For the rack that carries six extinguishing balls under a drone, please design the side wall. Positions are (distance behind the aircraft's centre, depth below the rack's top plate), in mm.

Four cross bars carry the lanes, each with an M4 thread in its end: (-185.4, 244.7), (-100.1, 234.2), (113.3, 208.0) and (265.2, 189.3). The shaft of the release gates ends at (-131.6, 59.7), also M4. Blocks under the top plate take M3 screws at ±44 and ±60, 5 mm down. The top plate reaches only 80 mm fore and aft of the centre, so both ends of the lanes overhang. The ring plate at the lanes' rear end reaches out past the wall: its front face crosses the wall's plane from (263, 140) up to (255, 73), and the wall must stay ahead of it there. The one at the front end does the same: its rear face crosses from (-195, 196) up to (-204, 130), and there the wall must stay behind it.

In a hard climb the balls load each side with about 90 N, and the gate shaft can push its end forward with another 90 N. Two per aircraft, 400 a year, as light as possible.

The wall has to reach from a short top plate to bars far in front of it and behind it. A full sheet would mostly be dead weight, so this is a truss: 3 mm phenolic laminate with four windows, routed flat.

The struts between the windows are 14 mm wide. One runs from the rear top fixings to the third cross bar; two run to the second and third from the foot of a 17 mm post, 60 mm below the top plate's front end, so the lanes' weight goes up mainly as push and pull along the struts and bends them little. A lower chord follows the lanes' slope and joins all four bars. At the front the edge rises to the gate shaft, whose push goes back to the top plate and down to the front bar.

The M4 holes are 4.5 mm and the M3 holes 3.4 mm, so bars and blocks can settle before the screws are tightened. Windows have 5 mm corner radii, which suit the router and spare the brittle laminate sharp notches. The plate is flat and plain on both faces, so one shape serves left and right.

CAD program (OpenSCAD, mm):

```openscad
// Rack side. A truss, drawn in the aircraft's (y, z): y runs back from its centre, z up from the floor.
//
// The top plate's underside is at z = 310, from which the brief's depths count down.

$fn = 96;

// clearance holes
CLEAR_3 = 3.4;
CLEAR_4 = 4.5;
DECK_Z = 318;
BALL_D = 150;
BALL_Y = -120;
BALL_Z = 156;
SLOPE = 7;
FRONT_U = 80;
REAR_U = -382;
BAR = 8;
BAR_U = [FRONT_U - 4, -10, -225, REAR_U + 4];
FLOOR_T = 3;
BAR_W = -BALL_D / 2 - FLOOR_T - BAR / 2;
SIDE_T = 3;
STRUT = 14;
NUT_H = 5;
RACK_T = 3;
RACK_TOP_Z = DECK_Z - NUT_H - RACK_T;
RACK_TOP_Y = 80;
BLOCK = [10, 28, 10];
BLOCK_Y = 52;
BLOCK_PITCH = 16;
GATE_W = 95;

function unit(v) = v / norm(v);

// The arc of radius r that rounds corner p, between its neighbours.
function fillet(before, p, after, r) =
    let (
        u = unit(before - p),
        v = unit(after - p),
        half = acos(u * v) / 2,
        centre = p + unit(u + v) * r / sin(half),
        start = p + u * r / tan(half) - centre,
        from = atan2(start.y, start.x),
        turn = sign(cross(v, u)) * (180 - 2 * half),
        steps = max(2, ceil(abs(turn) * $fn / 360))
    )
    [for (i = [0:steps]) centre + r * [cos(from + turn * i / steps), sin(from + turn * i / steps)]];

// A face through corners [x, y, radius].
module outline(corners) {
    n = len(corners);
    flat = [for (c = corners) [c.x, c.y]];
    polygon([
        for (i = [0:n - 1])
            each fillet(flat[(i + n - 1) % n], flat[i], flat[(i + 1) % n], corners[i][2])
    ]);
}

// A convex window whose sides lie further in, with rounded corners.
module inset(corners, by, radius) {
    offset(r = radius) offset(delta = -by - radius) polygon(corners);
}

// [y, z] of a point of the lanes.
function lane(u, w) = [
    BALL_Y - u * cos(SLOPE) - w * sin(SLOPE),
    BALL_Z - u * sin(SLOPE) + w * cos(SLOPE)
];

SIDE_SCREWS = [
    for (s = [-1, 1], k = [-1, 1])
        [s * BLOCK_Y + k * BLOCK_PITCH / 2, RACK_TOP_Z - BLOCK[2] / 2]
];
SIDE_BOLTS = [for (u = BAR_U) lane(u, BAR_W), lane(0, GATE_W)];

top = RACK_TOP_Z;
y = RACK_TOP_Y;
chord = BAR_W + 2;
edge = [
    [-y, top, 2],
    [-y, top - 48, 8],
    [each lane(10, GATE_W + 12), 8],
    [each lane(FRONT_U + 10, BAR_W - 13), 6],
    [each lane(BAR_U[1], BAR_W - 8), 60],
    [each lane(REAR_U - 6, BAR_W - 8), 6],
    [each lane(REAR_U + 2, BAR_W + 30), 30],
    [each lane(REAR_U + 10, 30), 12],
    [y, top - 16, 10],
    [y, top, 2]
];
nose = lane(FRONT_U - 4, chord);
heel = lane(0, GATE_W - 4);
tail = lane(REAR_U + 4, chord);
crown = lane(REAR_U + 18, 24);
foot = lane(BAR_U[1], chord);
mid = lane(BAR_U[2], chord);
fore = [10 - y, top - 60];
aft = [y - 8, top - 18];

linear_extrude(height = SIDE_T)
    difference() {
        outline(edge);
        for (window = [
            [nose, foot, fore, heel],
            [foot, mid, fore],
            [mid, aft, [10 - y, top - 10], fore],
            [mid, tail, crown, aft]
        ])
            inset(window, STRUT / 2, 5);
        for (p = SIDE_BOLTS)
            translate(p) circle(d = CLEAR_4);
        for (p = SIDE_SCREWS)
            translate(p) circle(d = CLEAR_3);
    }
```
